Between an electric actuator's bearing block and its motor sits this housing, which encloses the shaft coupling. Measure from the front face and the shaft's axis, 37 mm above the machine plate.

- Front: four M4 threads in the block at ±32.5, 21.5 above and below the axis, 13.5 mm deep; 7 mm ring dowels at the upper two, in seats 4.5 mm deep, stand out by 4 mm.
- A bearing retainer 46 mm across stands into the housing by 8.2 mm with its screws.
- Coupling: 30 mm across, ending at 44.5 mm. Its last 11 mm is a hub, fitted to the motor beforehand; its two set screws, at 39 mm, face up and sideways and must be open to inspection.
- Motor: 56.4 mm square, 38.1 mm pilot, four M4 on a 47.14 mm square, shaft 20 mm long. With its brake it weighs 1.5 kg and reacts 1.5 N m.
- Rear: a 2 mm thick cover, 82 mm wide, from 1 mm above the plate to an arched top at 82.2 mm, drawn on by M4 screws at ±35.5, 6.5 and 71.5 mm above the plate.
- Right side, seen from the front: two M3 x 4 blanking screws at 53 mm, on the axis and 21 mm below it.
- 2,000 a year.

An arched shell with a wall across its middle would mean much milling from solid. At 2,000 a year a die casting in A380 pays, with only the mating faces, motor seat and holes machined.

The wall stands at 43 mm, 5 mm thick with a 1 mm machined pad, so the motor's face comes at 49 mm. Its shaft then fills the hub, which enters through the 38.1 mm pilot bore.

Four M4 x 60 screws bear on the wall from behind and run through cored lugs, which leaves 12 mm of thread in the block at the lower two. At the upper two the dowels' seats take 4.5 mm of it; the other 7.5 mm is still 1.9 times the screw's diameter, which is enough.

Pockets open to the front and rear, so two die halves form them. The skin has 0.7° of draft and the main pockets 1°. The wall is 2.3 mm at the front rim and 4 mm at the rear, where four lips centre the cover.

Openings of 6 mm on top and 4 mm at the side show the set screws. Both have spot faces for rubber plugs.

CAD program (build123d, mm):

```python
"""Housing. y = 0 is its front face and z = 0 the machine plate, 37 below the shaft's axis. A key reaches the motor hub's two set screws through the openings; their spot faces leave room for a nail under each plug's head."""

import math
from build123d import *

WIDTH, HEIGHT, AXIS = 82, 82.2, 37
SILL = 1  # housing and motor cover end this far above the machine plate
PITCH = {2.5: 0.45, 3: 0.5, 4: 0.7, 5: 0.8, 6: 1, 16: 2}
CLEAR = {2.5: 2.9, 3: 3.4, 4: 4.5, 5: 5.5, 6: 6.6}
BREAK = 0.3
SHOULDER_Z, CROWN_EDGE, SILL_EDGE = 75.5, 1.2, 2
HOUSING_L, HOUSING_DRAFT, DRAFT, PIN_DRAFT, CORE_R = 63, 0.7, 1, 0.7, 0.8
BROW = ((0, 4), (1.2, 2.7), (4, 2), (9, 1.5), (18, 1), (36, 0.45))  # how far the housing's crown lies under the cover's, along y
HOUSING_RIM, HOUSING_WALL, WEB_Y, WEB_T, PAD_T, PAD_W, LUG_W = 2.3, 4, 43, 5, 1, 55, 10.5
HOUSING_BOLT_X = 32.5
HOUSING_BOLT_Z = 21.5
SLEEVE_D = 7
SLEEVE_SLIP = 7.02
SLEEVE_L = 8
ROOF_Z, ROOF_T, ATTIC_X, EAVES, EAVES_W, EAVES_H = 64.5, 2.5, 28, (34, 67.3), 8, 7.8
ACCESS_Y, BLANK_Y, BLANK_Z = 39, 53, (AXIS, 16)
TOP_BUNG_HEAD, SIDE_BUNG_HEAD = (9, 1.5), (6.5, 1.2)
ACCESS_TOP_D = 6
ACCESS_SIDE_D = 4
TOP_SPOT_Z = 80.7
SIDE_SPOT_X = 40
SPOT_GAP = 1
TIES = ((35.5, SILL + 5.5), (35.5, 71.5))
TIE_INSET = 5.5
TIE_BOSS = 4.3
LIP_INSET, LIP_L, LIP_STOP = 2.35, 2.5, 6.8
MOTOR_PILOT = 38.1
MOTOR_HOLES = 47.14
MOTOR_SEAT = WEB_Y + WEB_T + PAD_T
UP = (Align.CENTER, Align.CENTER, Align.MIN)
DOWN = (Align.CENTER, Align.CENTER, Align.MAX)
REARWARD = (0, 1, 0)


def front(y):
    """A face at y that looks at the bearing block; its coordinates are x and z."""
    return Plane.XZ.offset(-y)


def rear(y):
    """A face at y that looks at the motor; its coordinates are -x and z."""
    return Plane((0, y, 0), x_dir=(-1, 0, 0), z_dir=REARWARD)


def side(x, y, z):
    """A place on a side face, looking outward."""
    return Location((x, y, z), (0, math.copysign(90, x), 0))


def both(*spots):
    """Each spot on the right and on the left."""
    return [(way * x, v) for x, v in spots for way in (1, -1)]


def about_axis(x, z):
    return both((x, AXIS + z), (x, AXIS - z))


HOUSING_BOLTS = about_axis(HOUSING_BOLT_X, HOUSING_BOLT_Z)
SLEEVES = HOUSING_BOLTS[:2]
MOTOR_SCREWS = about_axis(MOTOR_HOLES / 2, MOTOR_HOLES / 2)
TIE_TAP = (4, 13.5, 15)


def hole(d, depth, lead=BREAK):
    """A hole into the face at each present location, with a lead-in chamfer."""
    Cylinder(d / 2, depth, align=DOWN, mode=Mode.SUBTRACT)
    if lead:
        Cone(d / 2, d / 2 + lead, lead, align=DOWN, mode=Mode.SUBTRACT)


def tapped(size, depth, core_depth):
    hole(size, depth, 0)
    hole(size - PITCH[size], core_depth, 0)


def crown_radius(drop=0.0):
    rise = HEIGHT - drop - SHOULDER_Z
    return ((WIDTH / 2) ** 2 + rise ** 2) / (2 * rise)


def crown_outline(inset=0.0, corner=None, drop=0.0):
    """The section of housing and motor cover: upright sides under an arched top, which drop flattens."""
    with BuildSketch() as outline:
        with Locations((0, SILL + inset)):
            Rectangle(WIDTH - 2 * inset, HEIGHT, align=(Align.CENTER, Align.MIN))
        with Locations((0, HEIGHT - drop - crown_radius(drop))):
            Circle(crown_radius(drop) - inset, mode=Mode.INTERSECT)
        if corner != 0:
            fillet(outline.vertices().group_by(Axis.Y)[-1], corner or CROWN_EDGE)
            fillet(outline.vertices().group_by(Axis.Y)[0], corner or SILL_EDGE)
    return outline.sketch


def corner_pads(radius):
    """A pad in each corner that reaches to a radius round the tie screw."""
    with BuildSketch() as pads:
        with Locations(*both(*[(x + TIE_INSET, z + math.copysign(TIE_INSET, z - AXIS)) for x, z in TIES])):
            RectangleRounded(2 * (TIE_INSET + radius), 2 * (TIE_INSET + radius), radius)
    return pads.sketch


def sharp_corners(sketch):
    """The vertices at which an outline kinks."""
    edges = sketch.edges()
    ways = lambda v: [e.tangent_at(t) for e in edges for t in (0, 1) if (e.position_at(t) - Vector(v)).length < 1e-4]
    return [v for v in sketch.vertices() if len(w := ways(v)) == 2 and w[0].cross(w[1]).length > 0.01]


def room_outline(wall, pad, corner, drop=0.0):
    """The room inside the crowned section, less the corner pads."""
    with BuildSketch() as outline:
        add(crown_outline(wall, 0, drop))
        add(corner_pads(pad), mode=Mode.SUBTRACT)
        fillet(sharp_corners(outline.sketch), corner)
    return outline.sketch


def lip_outline(wall):
    """Four lips that centre the motor cover."""
    with BuildSketch() as outline:
        add(crown_outline(LIP_INSET, corner=0))
        add(crown_outline(wall, corner=0), mode=Mode.SUBTRACT)
        add(corner_pads(LIP_STOP + 2), mode=Mode.SUBTRACT)
    return outline.sketch


def housing_skin():
    """The outer body: sides drafted toward the front, and a crown that sinks to a rounded brow."""
    brow = [(y, HEIGHT - drop) for y, drop in BROW]
    centre = HEIGHT - crown_radius()
    with BuildPart() as skin:
        with BuildSketch(rear(HOUSING_L)) as sides:
            with Locations((0, SILL)):
                Rectangle(WIDTH, 2 * HEIGHT, align=(Align.CENTER, Align.MIN))
            fillet(sides.vertices().group_by(Axis.Y)[0], SILL_EDGE)
        extrude(amount=-HOUSING_L, taper=HOUSING_DRAFT)
        with BuildSketch(Plane.YZ):
            with BuildLine():
                Spline(*brow, (HOUSING_L, HEIGHT), tangents=((0.45, 1), (1, math.tan(math.radians(HOUSING_DRAFT)))), tangent_scalars=(1, 1))
                Polyline((HOUSING_L, HEIGHT), (HOUSING_L, centre), (0, centre), brow[0])
            make_face()
        arch = revolve(axis=Axis((0, 0, centre), REARWARD), revolution_arc=90, mode=Mode.PRIVATE)
        add(arch.rotate(Axis((0, 0, centre), REARWARD), -45), mode=Mode.INTERSECT)
        fillet([e for e in skin.edges() if e.bounding_box().size.Y > HOUSING_L - 1 and e.center().Z > AXIS], CROWN_EDGE)
    return skin.part


def coupling_room():
    """The housing's front pocket, between four bolt lugs, and a core in each upper corner."""
    rim = HOUSING_RIM + HOUSING_L * math.tan(math.radians(HOUSING_DRAFT))
    with BuildPart() as room:
        with BuildSketch(front(0)) as outline:
            with Locations((0, SILL + rim)):
                Rectangle(WIDTH - 2 * rim, ROOF_Z - SILL - rim, align=(Align.CENTER, Align.MIN))
            with Locations(*[(x + math.copysign(LUG_W, x), z) for x, z in HOUSING_BOLTS if z < AXIS]):
                SlotCenterToCenter(2 * LUG_W, LUG_W, mode=Mode.SUBTRACT)
            with Locations(*[(x + math.copysign(LUG_W, x), z + LUG_W) for x, z in SLEEVES]):
                RectangleRounded(3 * LUG_W, 3 * LUG_W, LUG_W / 2, mode=Mode.SUBTRACT)
            fillet(sharp_corners(outline.sketch_local), 2)
        extrude(amount=-WEB_Y, taper=DRAFT)
        with BuildSketch(front(0)), Locations(*both(EAVES)):
            RectangleRounded(EAVES_W, EAVES_H, 2)
        extrude(amount=-WEB_Y, taper=PIN_DRAFT)
        fillet(room.edges().group_by(Axis.Y)[-1], CORE_R)
    return room.part


def motor_room(stock=0):
    """The housing's rear pocket, with the motor's pad on its floor and a core under the crown."""
    with BuildPart() as room:
        extrude(rear(HOUSING_L) * room_outline(HOUSING_WALL, TIE_BOSS, 1.5), WEB_Y + WEB_T - HOUSING_L, taper=DRAFT)
        fillet(room.edges().group_by(Axis.Y)[0], CORE_R)
        with BuildSketch(rear(WEB_Y + WEB_T)), Locations((0, AXIS)):
            RectangleRounded(PAD_W, PAD_W, 4)
        extrude(amount=PAD_T + stock, mode=Mode.SUBTRACT)
        with BuildSketch(rear(WEB_Y + WEB_T)) as attic:
            add(crown_outline(HOUSING_WALL + 0.8, corner=0))
            with Locations((0, ROOF_Z + ROOF_T)):
                Rectangle(2 * ATTIC_X, HEIGHT, align=(Align.CENTER, Align.MIN), mode=Mode.INTERSECT)
            fillet(attic.vertices(), 2.5)
        extrude(amount=HOUSING_WALL - WEB_Y - WEB_T, taper=DRAFT)
        fillet(room.edges().group_by(Axis.Y)[0], CORE_R)
    return room.part


def bolt_core():
    """The cored hole through a lug, along z from the front face: it narrows to the screw's clearance at the web."""
    with BuildPart() as core:
        Cone(CLEAR[4] / 2 + WEB_Y * math.tan(math.radians(DRAFT)), CLEAR[4] / 2, WEB_Y, align=UP)
        with Locations((0, 0, WEB_Y)):
            Cone(CLEAR[4] / 2, CLEAR[4] / 2 + 0.15, WEB_T, align=UP)
    return core.part


def housing_casting(stock=0):
    with BuildPart() as casting:
        add(housing_skin())
        add([coupling_room(), motor_room(stock)], mode=Mode.SUBTRACT)
        extrude(rear(HOUSING_L) * lip_outline(HOUSING_WALL), LIP_L)
        with Locations(rear(0)), Locations(*HOUSING_BOLTS):
            add(bolt_core(), mode=Mode.SUBTRACT)
    return casting.part


TOP_SPOT_D, SIDE_SPOT_D = (d + 2 * SPOT_GAP for d, _ in (TOP_BUNG_HEAD, SIDE_BUNG_HEAD))

with BuildPart() as housing:
    add(housing_casting())
    with Locations(rear(MOTOR_SEAT)):
        with Locations((0, AXIS)):
            hole(MOTOR_PILOT, WEB_T + PAD_T)
        with Locations(*MOTOR_SCREWS):
            hole(4, WEB_T + PAD_T, 0)
    with Locations(rear(HOUSING_L)), Locations(*both(*TIES)):
        tapped(*TIE_TAP)
    with Locations(front(0)), Locations(*SLEEVES):
        hole(SLEEVE_SLIP, SLEEVE_L / 2 + 0.5)
        hole(SLEEVE_D - 0.2, SLEEVE_L / 2 + 1, 0)
    with Locations((0, ACCESS_Y, HEIGHT)):
        hole(ACCESS_TOP_D, HEIGHT - ROOF_Z + 2, 0)
        hole(TOP_SPOT_D, HEIGHT - TOP_SPOT_Z, 0)
    with Locations(side(WIDTH / 2, ACCESS_Y, AXIS)):
        hole(ACCESS_SIDE_D, 6, 0)
        hole(SIDE_SPOT_D, WIDTH / 2 - SIDE_SPOT_X, 0)
    with Locations(*[side(WIDTH / 2, BLANK_Y, z) for z in BLANK_Z]):
        hole(3, 6, 0)

result = housing.part
```
